- Ties together the two upright side walls at the rear of a small tracked robot, and gives pupils a place to fix accessories with M3 screws.
- Datum: the middle of the strip's outer face. The walls' inner faces are parallel, 66 mm to each side.
- Each wall has two 3.2 mm holes, 6.5 mm above and below the middle and 7.7 mm in from the outer face. M3 screws enter from outside; their nuts are 5.5 mm across flats.
- Room: 32 mm along the wall's edge and 15 mm inward.
- Load: a 20 N push by hand on the middle of the face.
- Indoors and dry, often touched.
- 1,500 a year.

The strip has to span 132 mm and offer a screw face at each end, so I fold it from one blank. It is 1.5 mm stainless 304, laser-cut, with a tab bent inward at each end. At this volume a press die is not needed.

The tabs are 12.5 mm deep. That leaves 3.2 mm of metal beyond each hole and lets the nut sit clear of the bend.

Three slots, 3.2 mm wide and 75, 86 and 75 mm long, take M3 screws anywhere along them. They leave 18.4 mm of the 28 mm width. A 20 N push gives 20 x 132 / 4 = 660 N mm, and 660 / (18.4 x 1.5² / 6) = 96 MPa, about half the steel's yield.

Two 8 mm holes lie beyond the slots. Tumbling takes off the burrs, and the steel needs no coating.

CAD program (CadQuery, mm):

```python
"""Rear strip."""

import cadquery as cq

M3_HOLE = 3.2
SHEET = 1.5
HULL_W = 135
INNER_W = HULL_W - 2 * SHEET
TAB, TAB_HOLE = 12.5, 7.7  # depth of the end tabs and of their holes
NOSE_W = 28
NOSE_HOLES = 13
GRILLE_PITCH, GRILLE_L, GRILLE_HOLE, GRILLE_HOLE_X = 7.5, (75, 86, 75), 8, 51.5


def cross_plate(width, holes):
    """A plate with its face at z = 0 and two end tabs, which are bent down over its width and screwed to the hull."""
    inside = (
        cq.Workplane("XY", origin=(0, 0, -TAB))
        .box(INNER_W - 2 * SHEET, width, TAB - SHEET, centered=(True, True, False))
        .edges("|Y and >Z").fillet(SHEET)
    )
    plate = (
        cq.Workplane("XY", origin=(0, 0, -TAB))
        .box(INNER_W, width, TAB, centered=(True, True, False))
        .edges("|Y and >Z").fillet(2 * SHEET)
        .cut(inside)
        .edges("|X and <Z").fillet(2)
    )
    screws = (
        cq.Workplane("YZ", origin=(-INNER_W / 2, 0, 0))
        .pushPoints([(y, -TAB_HOLE) for y in holes])
        .circle(M3_HOLE / 2)
        .extrude(INNER_W)
    )
    return plate.cut(screws)


def grille(plate):
    """Three long slots between two round holes."""
    for k, length in enumerate(GRILLE_L):
        slot = (
            cq.Workplane("XY")
            .center(0, (k - 1) * GRILLE_PITCH)
            .slot2D(length, M3_HOLE)
            .extrude(-SHEET)
        )
        plate = plate.cut(slot)
    ends = (
        cq.Workplane("XY")
        .pushPoints([(-GRILLE_HOLE_X, 0), (GRILLE_HOLE_X, 0)])
        .circle(GRILLE_HOLE / 2)
        .extrude(-SHEET)
    )
    return plate.cut(ends)


result = grille(cross_plate(NOSE_W, (-NOSE_HOLES / 2, NOSE_HOLES / 2)))
```
